We need the seal where an actuator's rod leaves its steel cover tube. The rod is 28 mm across, ground, and slides 102 mm at about 11 mm/s. A guide just inside lets it move 0.15 mm sideways.

Measured inward from the tube's end face: the bore is 47.2 mm, with a groove 48.4 mm across from 3 to 5.5 mm, and the guide begins at 7.3 mm. Outside, keep within 6 mm of the end face, because a fork comes close when the rod is in.

Mud, rain and hose splash must stay out, and grease must stay in, for life and without service, from -25 to +65 °C. As the rod extends, the air inside falls to roughly 0.1 bar below the outside. 10,000 a year.

Two jobs call for two lips. One points outward, stands 2.5 mm out of the tube and scrapes the rod; the lower pressure inside pulls it tighter. The other points inward and holds the grease.

Both lips are 27.2 mm across when free, 0.4 mm a side under the rod, so they keep contact through its 0.15 mm of side play. Between them the bore opens to 28.6 mm and stays off the rod.

I mould it in polyurethane, which resists scraping and stretches enough for the lips to strip off the mould's steel. The body is 47.6 mm across in a 47.2 mm bore, so it also seals on the outside. A 48.4 mm bead snaps into the groove. Its sloped side leads on the way in, and its square side faces the mouth and resists being drawn out. The 7 mm depth stops 0.3 mm short of the guide.

The part in CadQuery (millimetres):

```python
"""Wiper seal. One lip points out and scrapes the rod, and suction draws it tighter; the other points in and keeps the grease."""

import cadquery as cq

SEAL_D = 47.2
SEAL_W = 7
SEAL_BEAD_D, SEAL_BEAD_Z, SEAL_BEAD_W, SEAL_WEB, LIP_D, SCRAPER_L = 48.4, 3, 2.5, 2.5, 27.2, 2.5
ROD_D = 28


def section(*profile):
    """The half section of a round piece, ready to revolve."""
    return cq.Workplane("XZ").polyline([(d / 2, z) for d, z in profile]).close()


outside, waist = SEAL_D + 0.4, ROD_D + 0.6
seal = section((outside - 0.1, 0), (outside, SEAL_BEAD_Z), (SEAL_BEAD_D, SEAL_BEAD_Z), (SEAL_BEAD_D, SEAL_BEAD_Z + 1), (outside, SEAL_BEAD_Z + SEAL_BEAD_W), (SEAL_D - 0.4, SEAL_W),
               (SEAL_D - 5, SEAL_W), (SEAL_D - 6, SEAL_WEB), (ROD_D + 6, SEAL_WEB), (LIP_D + 2.6, SEAL_W - 1), (LIP_D, SEAL_W - 1.5), (waist, SEAL_WEB), (waist, 0),
               (LIP_D, -SCRAPER_L), (LIP_D + 1.4, -SCRAPER_L), (ROD_D + 6, 0)).revolve(360, (0, 0, 0), (0, 1, 0))

result = seal
```
